Datum: the deck's top, the machine's centre line, and this part's front face.

- Job: floor, front wall and roof of an IP54 electrical cabinet. Two flat side walls and a rear door frame close it.
- Deck: four M5 screws from below, 22 and 150 mm behind the front, 172 mm each side. The floor's glands hang through an opening in it, 33 to 145 mm behind the front, from 150 mm left to 155 mm right.
- Room: side plates 430 mm apart; a water tank 404 mm above the deck.
- Inverter: 175 × 260 mm body, centred 85 mm left and 176 mm up. Its heat sink must stay outside, in front; six M5 screws hold its flange.
- Inside, facing the door: eight units on M5 screws and a circuit board on four M3 posts. Outside in front: a charger.
- On top: two 64 mm rotary switches, and a door stop on two M5 screws, 155 mm behind the front, 120 and 140 mm left.
- Cable glands: 12 down, 7 up, 3 forward, M12 to M25.
- Machine tips back about 60°; wet concrete dust.
- 200 a year.

Every joint is a possible leak, so floor, front wall and roof are one sheet with two bends. Only the seams to the sides and the door frame need welding tight. The whole rear stays open, so a fitter reaches the units inside from there.

The sheet is 5 mm S235, laser-cut, folded and tapped. That thickness takes M5 threads directly, with no loose nuts behind a wall that must stay tight.

It is 380 mm wide, which leaves room for a side wall at each end between the machine's plates. At 391 mm high it passes 13 mm under the tank. It is 165 mm deep.

A 176 × 261 mm opening lets the inverter through the front wall, with its heat sink in the open air and most of its heat outside.

Gland holes are grouped by where cables go: motors, pump, valve, lamps and earth through the floor, mains and controls through the roof, battery and charger through the front.

CAD program (CadQuery, mm):

```python
"""Cabinet, placed as in the machine: x runs rearward from the grinding head's centre, y to the right, z up from the ground.
The brief's datum lies at (575, 0, 454)."""

import cadquery as cq

CLEAR = {3: 3.4, 4: 4.5, 5: 5.5, 6: 6.6, 8: 9, 10: 11, 12: 13.5}
DECK_Z = 444
DECK_T = 10
DECK_TOP = DECK_Z + DECK_T
CABINET_X = (575, 740)
CABINET_Y = 195
CABINET_TOP = 845
CABINET_T = 5
CABINET_SCREWS = [(x, y) for x in (597, 725) for y in (-172, 172)]
INVERTER_AT, BOARD_AT, CONVERTER_AT, CHARGER_AT = (-85, 630), (95, 784), (-125, 795), (100, 605)  # y, z on the front wall
INVERTER_RIM = 15
DRIVERS_AT, DC_CONTACTOR_AT = [(46, 550), (106, 550)], (158, 550)
CONTACTOR_AT, BREAKER_AT, SMALL_BREAKER_AT, SAFETY_RELAY_AT = ((y, 683) for y in (39, 91, 137, 168))
BOARD_HOLES = [(x, y) for x in (-65, 65) for y in (-40, 40)]
ISOLATORS_AT, ISOLATOR_PITCH = [(702, -60), (702, 15)], 48  # on the roof: mains, battery
DOOR_STOP_SCREWS = [(730, -120), (730, -140)]
FLOOR_GLANDS = {"motor": (660, -60, 25), "encoder": (660, -110, 16), "left wheel": (625, 46, 16), "left encoder": (660, 46, 12), "right wheel": (625, 106, 16), "right encoder": (660, 106, 12),
                "earth": (705, -130, 12), **{name: (705, 50 + 22 * k, 12) for k, name in enumerate(("valve", "pump", "head lamps", "motor fan", "bar lamp"))}}  # x, y, thread
ROOF_GLANDS = {"mains": (712, -165, 25), "console": (716, 83, 12), "stop": (716, 112, 12), "speed knob": (716, 138, 12), "reset": (716, 168, 12), "receiver": (690, 66, 12), "key": (690, 98, 12)}
WALL_GLANDS = {"plus": (2, 806, 16), "minus": (-26, 806, 16), "charger": (-54, 806, 12)}  # y, z, thread


def holes(places, d, z0, z1, plane="XY"):
    return cq.Workplane(plane).workplane(offset=z0).pushPoints(places).circle(d / 2).extrude(z1 - z0)


SIDES = (-1, 1)
END_VIEW = "YZ"  # a sketch on it is (y, z)
INNER_Y = CABINET_Y - CABINET_T
UNITS = {"inverter": (175, 260, 110), "contactor": (48, 80, 90), "breaker": (54, 80, 70), "small breaker": (36, 80, 70), "safety relay": (23, 80, 100), "dc contactor": (40, 70, 60),
         "driver": (58, 125, 105), "charger": (160, 130, 55), "converter": (98, 40, 60), "receiver": (70, 80, 36)}  # width, height, depth


def unit_screws(kind, at=(0, 0)):
    width, height, _ = UNITS[kind]
    across = (14 - width / 2, width / 2 - 14) if width > 100 else (0,)
    return [(at[0] + u, at[1] + way * (height / 2 + 7)) for u in across for way in SIDES]


WALL_UNITS = [("contactor", CONTACTOR_AT), ("breaker", BREAKER_AT), ("small breaker", SMALL_BREAKER_AT), ("safety relay", SAFETY_RELAY_AT), ("dc contactor", DC_CONTACTOR_AT),
              *(("driver", at) for at in DRIVERS_AT), ("converter", CONVERTER_AT)]  # all face the door
UNIT_SCREWS = [spot for kind, at in WALL_UNITS for spot in unit_screws(kind, at)]
INVERTER_W, INVERTER_H, _ = UNITS["inverter"]
INVERTER_HOLES = [(side * (INVERTER_W + INVERTER_RIM) / 2, k * (INVERTER_H + INVERTER_RIM) / 2) for side in SIDES for k in (-1, 0, 1)]
ISOLATOR_HOLES = [(u * ISOLATOR_PITCH / 2, v * ISOLATOR_PITCH / 2) for u in SIDES for v in SIDES]


def about(places, pattern):
    return [(at[0] + u, at[1] + v) for at in places for u, v in pattern]


BOARD_SPOTS = about([BOARD_AT], BOARD_HOLES)
INVERTER_SCREWS = about([INVERTER_AT], INVERTER_HOLES)
ISOLATOR_SCREWS = about(ISOLATORS_AT, ISOLATOR_HOLES)

x0, x1 = CABINET_X
floor, roof, wall = (DECK_Z, DECK_TOP + 6), (CABINET_TOP - 6, CABINET_TOP + 1), (x0 - 1, x0 + 6, END_VIEW)
bend = 2 * CABINET_T  # outer radius; the inner one equals the thickness

# floor, front wall and roof, bent from one sheet
cabinet = (
    cq.Workplane("XZ")
    .moveTo(x1, DECK_TOP)
    .lineTo(x0 + bend, DECK_TOP)
    .tangentArcPoint((x0, DECK_TOP + bend), relative=False)
    .lineTo(x0, CABINET_TOP - bend)
    .tangentArcPoint((x0 + bend, CABINET_TOP), relative=False)
    .lineTo(x1, CABINET_TOP)
    .lineTo(x1, CABINET_TOP - CABINET_T)
    .lineTo(x0 + bend, CABINET_TOP - CABINET_T)
    .tangentArcPoint((x0 + CABINET_T, CABINET_TOP - bend), relative=False)
    .lineTo(x0 + CABINET_T, DECK_TOP + bend)
    .tangentArcPoint((x0 + bend, DECK_TOP + CABINET_T), relative=False)
    .lineTo(x1, DECK_TOP + CABINET_T)
    .close()
    .extrude(INNER_Y, both=True)
)

for glands, panel in ((FLOOR_GLANDS, floor), (ROOF_GLANDS, roof), (WALL_GLANDS, wall)):
    for size in sorted({size for *_, size in glands.values()}):
        cabinet = cabinet.cut(holes([(u, v) for u, v, thread in glands.values() if thread == size], size, *panel))

inverter_opening = (
    cq.Workplane(END_VIEW)
    .workplane(offset=x0 - 10)
    .center(*INVERTER_AT)
    .rect(INVERTER_W + 1, INVERTER_H + 1)
    .extrude(20)
    .edges("|X")
    .fillet(3)
)

cabinet = (
    cabinet
    .cut(holes(CABINET_SCREWS, 5, *floor))
    .cut(holes(DOOR_STOP_SCREWS, 5, *roof))
    .cut(holes(ISOLATORS_AT, 10, *roof))
    .cut(holes(ISOLATOR_SCREWS, CLEAR[4], *roof))
    .cut(inverter_opening)
    .cut(holes(UNIT_SCREWS + INVERTER_SCREWS + unit_screws("charger", CHARGER_AT), 5, *wall))
    .cut(holes(BOARD_SPOTS, 3, *wall))
)

result = cabinet
```
